A hand-held control unit for a vacuum pump needs its rear half; 1,500 are made a year. From the centre of its back face, the front half meets it 11 mm up with an outline of 184 × 97 mm, 8 mm corners and a lip 0.95 mm thick and 1.5 mm high on the inner half of a 2 mm rim. A circuit board lies 5.5 mm up, its keys in a row at y −14.5; four 2.9 mm screws at (±72,±33) pass from behind through board and back into the front. A steel hanger is held from behind by two M3 screws at (±12,15), and a cable grommet with a 9 mm neck sits in the joint at the −x end, y −10.

ABS is tough enough to be dropped, and moulding gives the tray, bosses and rebate in one shot. Walls and floor are 2 mm, with 1° of draft toward the back.

Four bosses rise 3.5 mm from the floor to the board. From outside, 6.2 mm recesses sink the screw heads 3 mm and leave 2.5 mm of plastic under them. Two smaller bosses, with 4 mm holes, take melted-in M3 inserts, since screws cut into thin plastic would strip as the hanger is refitted.

The keys would bend a board held only at its corners, so a rib 140 mm long at y −22 bears it beside their row. At 1.2 mm it is 60% of the wall, thin enough not to leave a sink mark. Feet of bosses and rib are rounded 0.5 mm.

The rim's rebate gives the lip 0.1 mm of play and stops beside the grommet, whose neck gets half a 9 mm hole.

CAD program (CadQuery, mm):

```python
"""Pendant back."""

import math
import cadquery as cq

BOTH = (-1, 1)
CLEAR = {3: 3.4, 4: 4.5, 5: 5.5, 6: 6.6, 8: 9}  # clearance holes
GROMMET_HOLE = 9
PENDANT = (184, 97, 22)
PENDANT_SPLIT = 11
PENDANT_WALL = 2
PENDANT_R = 8
ROOT_R = 0.5
GROMMET_AT = -10
PENDANT_BOSSES = (144, 66)
PENDANT_BOARD_Z = 5.5
PENDANT_SINK = 3
LIP_T = 0.95
LIP_H = 1.5
BOARD_RIB = (140, 1.2)
BOARD_RIB_AT = -22
HANGER_SCREWS = ((-12, 15), (12, 15))
INSERT_D = 4


def corners(x, y):
    return [(a * x, b * y) for a in BOTH for b in BOTH]


PENDANT_FIXINGS = corners(PENDANT_BOSSES[0] / 2, PENDANT_BOSSES[1] / 2)


def drill(d, depth, places):
    return cq.Workplane("XY").pushPoints(places).circle(d / 2).extrude(depth)


def boss(d, length, places, z=0, draft=1):
    """A moulded or cast boss or hole, of that diameter at its root."""
    cone = cq.Solid.makeCone(d / 2, d / 2 - length * math.tan(math.radians(draft)), length)
    return cq.Workplane("XY", origin=(0, 0, z)).pushPoints(places).eachpoint(cone)


def pad(size, r, length, at, way=1, draft=1):
    """A drafted pad, rib or pocket along z, of that size at its root."""
    outline = cq.Sketch().rect(*size).vertices().fillet(r)
    plane = cq.Plane(origin=at, xDir=(1, 0, 0), normal=(0, 0, way))
    return cq.Workplane(plane).placeSketch(outline).extrude(length, taper=draft)


def pendant_outline(inset, deep, draft):
    """The pendant's outline, set in from the edge and drawn down from the split line."""
    size = [s - 2 * inset for s in PENDANT[:2]]
    return pad(size, PENDANT_R - inset, deep, (0, 0, PENDANT_SPLIT), -1, draft)


def pendant_shell(slope, floor):
    """A tray whose sides slope from the split line to its face, with half the grommet's seat."""
    outside = pendant_outline(0, PENDANT_SPLIT, slope).faces("<Z").edges().fillet(2)
    inside = pendant_outline(PENDANT_WALL, PENDANT_SPLIT - floor, slope).faces("<Z").edges().fillet(0.8)
    grommet = (
        cq.Workplane("YZ", origin=(-PENDANT[0] / 2, GROMMET_AT, PENDANT_SPLIT))
        .circle(GROMMET_HOLE / 2)
        .extrude(2 * PENDANT_WALL)
    )
    return outside.cut(inside).cut(grommet)


def pendant_lip(play=0):
    """Stands on the inner half of the front's rim and, with play, in a rebate of the back's. It stops beside the grommet."""
    beside = cq.Workplane("XY", origin=(-PENDANT[0] / 2, GROMMET_AT, 0)).box(
        PENDANT[0], 20 - 4 * play, PENDANT_SPLIT, centered=(True, True, False)
    )
    return (
        pendant_outline(PENDANT_WALL - LIP_T - play, LIP_H + play, 0)
        .cut(pendant_outline(PENDANT_WALL + play, LIP_H + play, 0))
        .cut(beside)
    )


floor, rise = PENDANT_WALL, PENDANT_BOARD_Z - PENDANT_WALL

# Where bosses and ribs meet the shell's floor
roots = cq.selectors.BoxSelector((-80, -40, floor - 0.05), (80, 40, floor + 0.05))

back = (
    pendant_shell(1, floor)
    .cut(pendant_lip(0.1))
    .union(boss(9.4, rise, PENDANT_FIXINGS, floor))
    .union(boss(8, 3, HANGER_SCREWS, floor))
    .union(pad(BOARD_RIB, 0.4, rise, (0, BOARD_RIB_AT, floor)))  # bears the board under the keys
    .edges(roots)
    .fillet(ROOT_R)
    .cut(boss(6.2, PENDANT_SINK, PENDANT_FIXINGS))
    .cut(drill(CLEAR[3], PENDANT_BOARD_Z, PENDANT_FIXINGS))
    .cut(drill(INSERT_D, floor + 3, HANGER_SCREWS))
)

result = back
```
